- Job: one sheet of a 35 mm stator core for a three-phase servo motor with twelve coils, one per tooth.
- Rotor: ten poles, 23.3 mm across, up to 5000 r/min.
- The core lies inside a 40 mm square moulded body and needs cover on all sides.
- M4 screw heads, 7 mm across, pass behind two corners, on a 46 mm circle at 135° and 315°.
- Two metal tubes, 4 mm across, run through the core on a 48 mm circle at 45° and 225°. Every sheet must touch them, for earth and heat.
- End pieces locate by two 1.55 mm pegs on a 38.6 mm circle at 45° and 225°.
- A needle winds 66 turns of 0.236 mm wire on each tooth and needs 1.2 mm between neighbouring coils.
- Ten million sheets a year.

Ten poles at 5000 r/min mean 417 Hz in the steel, so I use thin sheet, 0.35 mm M270-35A. Ten million a year call for a progressive die.

The sheet is 37.5 mm square, which leaves 1.25 mm of cover. A square holds more steel than a circle, and its corners have room for the tubes. The 24 mm bore gives an air gap of 0.35 mm.

Teeth are 3 mm wide. The yoke beside the slots is about 1.5 mm at its thinnest, half a tooth, because a tooth's flux divides both ways. Slot mouths are 1.8 mm, which lets the needle in.

The tube holes are 3.96 mm, a light press. They break out at the corner but still wrap some 218° of the tube, so it can't escape sideways. The other two corners are scooped out for the screw heads. Two 1.6 mm holes align the sheets during stacking and then take the pegs.

The part in build123d (millimetres):

```python
"""Stator lamination. Two corners are notched for the tie sleeves, which every sheet grips."""

import math
from build123d import *

FRAME = 40
RELIEF_AT, RELIEF_R, RELIEF_FLARE = 12.3, 5.5, 3  # room for the mounting bolts and their key
TIE_CIRCLE = 48
TIE_ANGLES = (45, 225)
SLEEVE_D = 4
SLEEVE_PRESS = 0.04
SKIN = 1.25
STATOR_SHEET = 0.35
TEETH, FIRST_TOOTH = 12, 15
BORE_D = 24
SLOT_MOUTH = 1.8
SHOE_AT, YOKE_AT, TOOTH_W, SLOT_CORNER, SLOT_APEX = 12.7, 16.8, 3, 0.4, 3
PEG_CIRCLE = 38.6
PEG_HOLE = 1.6


def tan(angle):
    return math.tan(math.radians(angle))


def cos(angle):
    return math.cos(math.radians(angle))


def turn(points, angle):
    """Corners turned about the origin; a corner's radius stays with it."""
    c, s = math.cos(math.radians(angle)), math.sin(math.radians(angle))
    return [(x * c - y * s, x * s + y * c, *rest) for x, y, *rest in points]


def around(diameter, angles):
    return [turn([(diameter / 2, 0)], a)[0] for a in angles]


def mirrored(points):
    """Corners above the x axis, preceded by their mirror images below it."""
    return [(x, -y, *rest) for x, y, *rest in points[::-1]] + points


def outline(corners, plane=Plane.XY):
    """A sketch from corners (x, y) or (x, y, radius)."""
    with BuildSketch(plane) as sketch:
        with BuildLine():
            Polyline(*[c[:2] for c in corners], close=True)
        make_face()
        for x, y, radius in (c for c in corners if len(c) > 2):
            fillet(sketch.vertices().sort_by_distance((x, y, 0))[0], radius)
    return sketch.sketch


def level(z):
    return Plane.XY.offset(z)


def relief_corners(grow, edge, lip):
    """The relief in the lower right corner of a frame grown by grow, out to the given edge."""
    inner = RELIEF_AT + grow / (math.cos(math.radians(RELIEF_FLARE)) + math.sin(math.radians(RELIEF_FLARE)))
    mouth = inner - (edge - inner) * tan(RELIEF_FLARE)
    return [(mouth, -edge, *lip), (inner, -inner, RELIEF_R - grow), (edge, -mouth, *lip)]


def circles(places, diameter, z):
    with BuildSketch(level(z)) as sketch:
        with Locations(*places):
            Circle(diameter / 2)
    return sketch.sketch


TIES = around(TIE_CIRCLE, TIE_ANGLES)
HALF_SLOT = 180 / TEETH
CORE_HALF = FRAME / 2 - SKIN
TIE_CORNER = [(CORE_HALF, CORE_HALF - SLEEVE_D / 2), (CORE_HALF - SLEEVE_D / 2, CORE_HALF)]
CORE_OUTSIDE = [c for a in (0, 180) for c in turn(relief_corners(-SKIN, CORE_HALF, [0.5]) + TIE_CORNER, a)]
PEGS = around(PEG_CIRCLE, TIE_ANGLES)


def beside_tooth(radius, gap):
    """From a tooth's middle to the edge of a gap that runs along the middle of the slot."""
    return radius * tan(HALF_SLOT) - gap / 2 / cos(HALF_SLOT)


def slot_wall(inset=0, lip=0):
    """The wall of the slot that lies along x, from one shoe's tip round to the other's."""
    shoe, flank, floor, corner = SHOE_AT + inset, TOOTH_W / 2 + inset, YOKE_AT - inset, SLOT_CORNER - inset
    wall = mirrored(turn([(floor, -flank, corner), (shoe, -flank, corner), (shoe, -beside_tooth(SHOE_AT, SLOT_MOUTH) - lip)], HALF_SLOT))
    return [*wall[:3], (floor / cos(HALF_SLOT), 0, SLOT_APEX - inset), *wall[3:]]


SLOT = [(BORE_D / 2 - 1, -SLOT_MOUTH / 2), *slot_wall(), (BORE_D / 2 - 1, SLOT_MOUTH / 2)]


def bore_and_slots(slot=SLOT, z=0):
    with BuildSketch(level(z)) as sketch:
        Circle(BORE_D / 2)
        with PolarLocations(0, TEETH, FIRST_TOOTH - HALF_SLOT):
            add(outline(slot))
    return sketch.sketch


with BuildPart() as sheet:
    extrude(outline(CORE_OUTSIDE), STATOR_SHEET)
    for holes in (bore_and_slots(), circles(TIES, SLEEVE_D - SLEEVE_PRESS, 0), circles(PEGS, PEG_HOLE, 0)):
        extrude(holes, STATOR_SHEET, mode=Mode.SUBTRACT)

result = sheet.part
```
